A motorcycle on a hitch carrier is pulled down by ratchet straps, and one of them needs an anchor on the carrier's main tube, between bike and car. The tube is 50 mm square with 6 mm corners, and its top, flat over 38 mm, is free here. The strap's hook is of wire up to 10 mm thick and pulls with 2,000 N, upward and 25° off vertical along the tube. Give the user a choice of two places to hook in, side by side across the tube. The anchor stays out in all weathers, and 4,000 are needed a year.

Nothing stands in the way of the hook, so the anchor can be low, and low is what keeps it thin. I use a laser-cut plate of 5 mm S235, as wide as the tube and 32 mm high, welded across it.

The two 12 mm holes pass a 10 mm hook and are 22 mm apart, which leaves 10 mm of steel between them and 8 mm outside and above. The hook bears on a hole's upper edge, 24 mm above the weld. The pull along the tube is 0.42 x 2,000 = 840 N, so the foot, which stands on 38 mm of flat, sees 20 N m on 158 mm³. The upward pull of 0.91 x 2,000 = 1,820 N adds 10 MPa, and another 17 because either hole lies 11 mm off the middle of the foot. That makes about 154 MPa against a yield of 235. A 3 mm plate would reach about 400 MPa and bend. The top corners are eased by 2.5 mm, and the plate is powder coated with the frame.

The model, in CadQuery:

```python
"""Front tab."""

import cadquery as cq

PLATE = 5
CORNER = 2.5  # eased top corners
TUBE = 50
TAB_H = 32
HOOK_HOLE, HOOK_HOLE_PITCH, HOOK_HOLE_DOWN = 12, 22, 14
height = TAB_H
thickness = PLATE

plate = (
    cq.Workplane("XY")
    .box(TUBE, height, thickness, centered=(True, False, False))
    .edges("|Z and >Y")
    .fillet(CORNER)
)
holes = (
    cq.Workplane("XY")
    .pushPoints([(x, height - HOOK_HOLE_DOWN) for x in (-HOOK_HOLE_PITCH / 2, HOOK_HOLE_PITCH / 2)])
    .circle(HOOK_HOLE / 2)
    .extrude(thickness)
)

result = plate.cut(holes)
```
